Four thin wires come up through the middle of a round circuit board, out of a tube that turns up to 175° each way. Their plugs sit on the same board and must not feel that twist, so the bundle needs a fixed point to be tied to, just above the tube.

The board is 1.6 mm thick and has two plated holes of 1.5 mm, 19 mm apart; the line between them passes 2 mm from the tube's axis. The tube is 10 mm across. With its grommet it stands 2 mm above the board. A cover's roof lies 18 mm above the board. Allow for a 5 N pull from the wires. The part is fitted with the board's other leaded parts. 3,000 a year.

A plain staple of wire does this: two legs in the holes and a bar across the tube. Brass C260 bends cold, and nickel plated it still takes solder. The wire is 1.2 mm, which drops easily into a 1.5 mm hole.

The bar's centre line lies 5 mm above the board. That leaves 2.4 mm between its underside and the grommet, enough to thread a cable tie, and stays far below the cover. The bundle rises beside the bar, since the holes put it off the axis. The bends have a 2 mm radius.

At 5 N in the middle, taken as simply supported, the bar sees 5 × 19 / 4 / 0.17 = 140 MPa, fair for drawn brass. The legs reach 2.4 mm down, so 0.8 mm shows below the board for the solder.

Nothing on the straight legs stops them at that depth. Left loose, the staple sinks 3 mm or more, until its bends meet the holes, and the bar is then in the grommet's way. So a spacer 4.4 mm thick lies between board and bar until the solder has set, and is then drawn out. It is 14 mm wide, which spans the board's 13 mm hole for the tube and fits the 15 mm of straight bar between the bends.

The part in build123d (millimetres):

```python
"""Small tie bridge."""

from build123d import *

SEAL_WIDTH = 4
CLIP_PLAY = 0.1
CLIP_LAND = 1.2
WAVE_WASHER, SPIGOT = 1, 2
STAR_LIFT = 5
STAR = 1.5
NUT = 4
LINING = 0.5
PRESSURE_RING = 0.8
READER = (10, 18, 3)
READER_GAP = 0.5
LOWER_SPACER, ENCODER_PLATE, UPPER_SPACER, BOARD = 14, 2, 10, 1.6
TAIL_FLANGE = (0.75, 0.8)
BRIDGE_WIRE = 1.2
BRIDGE_HEIGHT = 5  # kept by a 4.4 mm spacer under the bar until the solder has set
BRIDGE_FOOT = 2.4
BRIDGE_BEND = 2


class Module:
    """The sizes of one joint module."""


def module(**sizes):
    """A module from its sizes, with the stations along its axis that follow from them."""
    s = Module()
    vars(s).update(sizes)
    s.branch_end = s.seat + s.recess
    s.nose = s.front - 2
    s.spline_back = s.flange + s.spline
    s.outer_front = s.spline_back + 1
    s.brim_front = s.outer_front + s.bearing_width
    s.brim_back = s.brim_front + s.brim
    s.shoulder = s.brim_back + s.front_plate
    s.cam_back = s.spline_back + 1
    s.front_bearing_at = s.shoulder - 1.5 - s.front_bearing[2]
    s.front_bearing_back = s.front_bearing_at + s.front_bearing[2]
    s.clip_groove = s.clip[0] + CLIP_PLAY
    s.seal_at = s.front_bearing_at - s.clip_groove - CLIP_LAND - SEAL_WIDTH
    s.tube_seat = s.flange - s.nose_seal[2] - 0.5
    s.stator_at = s.shoulder + 1.5
    s.stator_back = s.stator_at + s.stator_length
    s.rotor_at = s.stator_at + (s.stator_length - s.rotor_length) / 2
    s.sleeve_end = s.stator_back + 0.5 + SPIGOT
    s.rear_bearing_at = s.sleeve_end + WAVE_WASHER
    s.back = s.rear_bearing_at + s.rear_bearing[2]
    s.tail_r = s.rear_bearing[0] / 2
    s.star_at = s.back + STAR_LIFT
    s.pressure_at = s.star_at - LINING - PRESSURE_RING
    s.clutch_at = s.pressure_at - s.clutch[4]
    s.shaft_end = s.star_at + STAR + NUT
    s.plate_at = s.back + LOWER_SPACER
    s.plate_top = s.plate_at + ENCODER_PLATE
    s.plate_r = s.pin_r + 4.5
    s.tail_top = s.plate_top + TAIL_FLANGE[1]
    s.hub_at = s.plate_top + READER[2] + READER_GAP
    s.board_at = s.plate_top + UPPER_SPACER
    s.tube_end = s.board_at + BOARD + 1
    return s


SMALL = module(
    name="Small", centre=60, seat=42.5, recess=4.5, barrel_r=38.5, branch_r=37, blend=3, front=13.5, nose_r=36.2, barb=0.4, arch=22, rim=93,
    cap_top=117, cap_round=3, cap_wall=2, ring_at=9.5, standoff_r=30.5, standoff=40, cap_screw=10, board_r=34, spacer_r=28,
    lip_r=35, lip=5.5, neck_r=24.8, coupling=(10, 30.5, 3, 12), keyhole=6.8,
    lock=("ISO4762", 2, 4), lock_height=2.3,
    rib=2, rib_rings=(10, 21.5), boss=6.5, window=(15, 19), pocket_round=1.3,
    flange=10, spline=6, spline_r=25, flex_r=17.7, race_r=26.8, bearing_width=14, brim=2.5, gear_r=35,  # size 14 hat-type gear
    output_screws=(8, 22, 3, 20), gear_screws=(8, 32, 3, 25), cam_screws=(4, 9, 2, 8), rear_screws=(4, 31.5, 3, 12), cam_web=4,
    front_plate=3.5, hub_r=16, front_bearing=(20, 27, 4), rear_bearing=(15, 24, 5), tail_bearing=(10, 15, 4), abutment=10.7, clip=(1, 1.75, 0.4),
    seal=(22, 28), nose_seal=(14, 20, 3), spline_ring=(38, 0.6), brim_ring=(56, 1),
    pin=(3, 8, 10), spring=(0.3, 4.6, 6), spring_sink=0, spoke=2.2,
    stator_r=25, stator_length=22, rotor_r=14.5, rotor_bore=9, rotor_length=16, shaft_bore=5.5, lead_r=23,
    clutch=(17.3, 27.7, 0.4, 1, 0.7), clutch_free=1, lining=(17, 28), shim=(17, 24),
    web=3.5, wall_r=34.6, sleeve_r=28.2, spigot_r=23.5, rear_plate_r=34.7, pin_r=21, magnet_r=(12, 15), motor_socket_r=25.7, motor_socket_x=1,
    tube_r=5, tube_bore=3.1, tube_flange_r=15.8, tube_screw_r=12.5, bus_y=4.2, bus_in=12.5, bus_out=17, bridge=(19, 2),
    bus_power=(14.8, 6.5, 180), phases="WVU", power_pins={"+48V": 1, "GND": 2},
    ratio=101, rated=14, peak=34, speed=180,
)
s = SMALL

half = s.bridge[0] / 2
with BuildPart() as part:
    with BuildLine(Plane.XZ):
        FilletPolyline((-half, -BRIDGE_FOOT), (-half, BRIDGE_HEIGHT), (half, BRIDGE_HEIGHT), (half, -BRIDGE_FOOT), radius=BRIDGE_BEND)
    with BuildSketch(Plane((-half, 0, -BRIDGE_FOOT))):
        Circle(BRIDGE_WIRE / 2)
    sweep()

result = part.part
```
